The snap mechanism of a large switch sits between two steel side plates. This cross pin keeps the plates apart at their lower end and anchors them in the moulded case.

From the pin's middle: the plates' inner faces are at ±10.5 mm, and each plate is 1.5 mm thick with a reamed 5.0 mm hole. The case's partitions begin at ±18.5 mm. In them, base and cover form half-round seats of 5.0 mm diameter that end at ±21.1 mm.

Each time the switch opens, the mechanism's stop knocks on the plates. We estimate 800 N a side on the pin, and it must survive 1,600 openings. Two per panel, 1,200 a year.

The plates need a shoulder to stand against, and the case needs a plain round end. So the pin is a bar 8 mm in diameter and 21 mm long between the plates, with a 5.03 mm seat turned on each end. The 0.03 mm press holds the plates on, and the shoulder stands 1.5 mm proud all round to square them. A small lead-in starts each end in its hole.

Overall it is 42 mm, so each end lies 2.5 mm deep in a partition with 0.1 mm to spare. It is turned from free-cutting 11SMnPb30 bar, tumbled and thinly zinc-plated.

The weak place is the 5 mm section beside the plate. With 800 N acting 8.5 mm away, the stress is 6,800 / 12.5 = 540 MPa. That is around or above this steel's yield, so life is finite. The estimate is 3,000 openings, which an endurance test must confirm.

CAD program (build123d, mm):

```python
"""Main frame pin."""

import math
from build123d import *

MAIN_PITCH = 45
PARTITION = 8
PRESS = 0.03
LEAD_IN = (0.15, 0.3)
FRAME_PIN_D = 5
FRAME_PIN_BODY = 8
FRAME_PIN_SEAT = 2.5
SIDE_PLATE_Z = 10.5


def frame_pin_length(pitch):
    return pitch - PARTITION + 2 * FRAME_PIN_SEAT


def outline(points, radius=0):
    """A polygon whose corners are rounded: all by one radius, or each by its own."""
    radii = radius if isinstance(radius, list) else [radius] * len(points)
    leftward = sum(a[0] * b[1] - a[1] * b[0] for a, b in zip(points, points[1:] + points[:1])) > 0
    with BuildSketch(mode=Mode.PRIVATE) as shape:
        Polygon(*(points if leftward else points[::-1]), align=None)
        for r in sorted(set(radii) - {0}):
            corners = [p for p, own in zip(points, radii) if own == r]
            fillet([v for v in shape.vertices() if any(math.dist((v.X, v.Y), p) < 1e-6 for p in corners)], r)
    return shape.sketch


def lathed(profile):
    """A round piece about z, from its (radius, z) outline."""
    with BuildPart() as piece:
        revolve(Plane.XZ * outline(profile), Axis.Z)
    return piece.part


def double_pin(half):
    """A pin whose two ends are alike, from the outline of one, middle first."""
    return lathed([(r, -z) for r, z in half[::-1]] + half)


def press_seat(d, start, end):
    """The outline of a pin's end that is pressed into a reamed hole."""
    r = (d + PRESS) / 2
    return [(r, start), (r, end - LEAD_IN[1]), (r - LEAD_IN[0], end), (0, end)]


pitch = MAIN_PITCH

result = double_pin([(FRAME_PIN_BODY / 2, SIDE_PLATE_Z)] + press_seat(FRAME_PIN_D, SIDE_PLATE_Z, frame_pin_length(pitch) / 2))
```
